- The closed upper socket at the crank end of a wiper's long link. It must snap on its ball and stay there.
- Ball: 12 mm, cut flat 2.5 mm above its centre, on an 8.5 mm neck.
- Link: 2 mm steel, 24 mm wide, its mid-plane level with the ball's centre. It has a 17 mm eye with four 2 mm notches on a 9.1 mm radius.
- Boot below: 7.5 mm high when free, with a 16 mm neck to stretch over the socket. It stands on a face 9 mm below the ball's centre and must be lightly squeezed.
- Force, sideways: 222 N at each wipe, 1650 N with a frozen blade.
- Turns fully round at 65 a minute and tilts 8 degrees; greased once for 1.5 million turns.
- -40 to 85 °C, damp. 50,000 a year.

Acetal slides well on steel and springs back after a snap, so the socket is injection moulded in it, straight through the link's eye. A flange on each side of the sheet and four keys in the notches hold it without another piece.

The seat is 12.15 mm. Its lip, 1.9 mm below the equator, closes to 11.55 mm. The ball stretches it by 3.9 per cent going in, and the mould's core by 5.2 per cent coming out. About 51 mm² of ball bears on the seat: 4 MPa at each wipe and 32 MPa with a frozen blade.

The roof stands 0.8 mm over the ball's flat and keeps grease there. The skirt reaches 4.5 mm down and is 2.1 mm clear of the neck, while 8 degrees of tilt uses 0.6 mm. The lower flange leaves 6.8 mm for the boot, which squeezes it by 0.7 mm. The cap is 23 mm across.

The part in FreeCAD (millimetres):

```python
"""Centre socket."""

import FreeCAD as App
import Part
from FreeCAD import Vector
from math import cos, radians, sin

BALL_D = 12
CAP_D, CENTRE_CAP_D, CAP_TOP, CAP_ROOF, CAP_EDGE, CAP_RING, CAP_STEP = 21, 23, 4.9, 3.3, 1.2, 2, 0.5  # the room under the roof holds the grease
DIMPLE_D, DIMPLE_DEPTH = 2.5, 0.2
SOCKET_D = 17
SOCKET_PLAY = 0.15
SOCKET_LIP = 0.3
SKIRT_L = 4.5
SOCKET_FLANGE_T = 1.2
LINK_T = 2
LINK_Z = -LINK_T / 2  # the eyes are level with the balls' centres
KEY_D, KEY_R, KEY_ANGLES = 2, 9.1, range(45, 360, 90)  # notches in each eye, on which the socket shrinks tight


def polar(start, length, angle):
    return start[0] + length * cos(radians(angle)), start[1] + length * sin(radians(angle))


def turned(points, middle):
    """Solid of revolution about Z; an arc through middle joins the last (x, z) point to the first."""
    points = [Vector(x, 0, z) for x, z in points]
    arc = Part.Arc(points[-1], Vector(middle[0], 0, middle[1]), points[0]).toShape()
    wire = Part.Wire(Part.makePolygon(points).Edges + [arc])
    return Part.Face(wire).revolve(Vector(0, 0, 0), Vector(0, 0, 1), 360)


def socket_room(ball, roof):
    """The ball's seat, its lip and the lead-in under the lip."""
    r = (ball + SOCKET_PLAY) / 2
    lip = r - SOCKET_LIP
    lip_z = -(r * r - lip * lip) ** 0.5
    top = ((r * r - roof * roof) ** 0.5, roof)
    return turned([top, (0, roof), (0, -SKIRT_L), (lip + 0.6, -SKIRT_L), (lip, lip_z)], (r, 0))


def socket_body(cap, top, edge):
    """Skirt, a flange on each side of the link's eye, and the keys between them."""
    eye, under, over = SOCKET_D / 2, LINK_Z - SOCKET_FLANGE_T, LINK_Z + LINK_T
    body = turned(
        [(cap / 2 - edge, top), (0, top), (0, -SKIRT_L), (eye - 0.2, -SKIRT_L), (eye, under), (CAP_D / 2, under), (CAP_D / 2, LINK_Z), (eye, LINK_Z), (eye, over), (cap / 2, over), (cap / 2, top - edge)],
        polar((cap / 2 - edge, top - edge), edge, 45),
    )
    keys = [
        Part.makeCylinder(KEY_D / 2, LINK_T, Vector(*polar((0, 0), KEY_R, angle), LINK_Z))
        for angle in KEY_ANGLES
    ]
    return body.multiFuse(keys)


cap = CENTRE_CAP_D

step = Part.makeCone(cap / 2 - CAP_RING, cap / 2 - CAP_RING - CAP_STEP, CAP_STEP, Vector(0, 0, CAP_TOP - CAP_STEP))
dimple = Part.makeCone(DIMPLE_D / 2 - DIMPLE_DEPTH, DIMPLE_D / 2, DIMPLE_DEPTH, Vector(0, 0, CAP_TOP - DIMPLE_DEPTH))

socket = (
    socket_body(cap, CAP_TOP - CAP_STEP, CAP_EDGE)
    .fuse(step)
    .cut(dimple)
    .cut(socket_room(BALL_D, CAP_ROOF))
    .removeSplitter()
)

result = socket
Part.show(result)
```
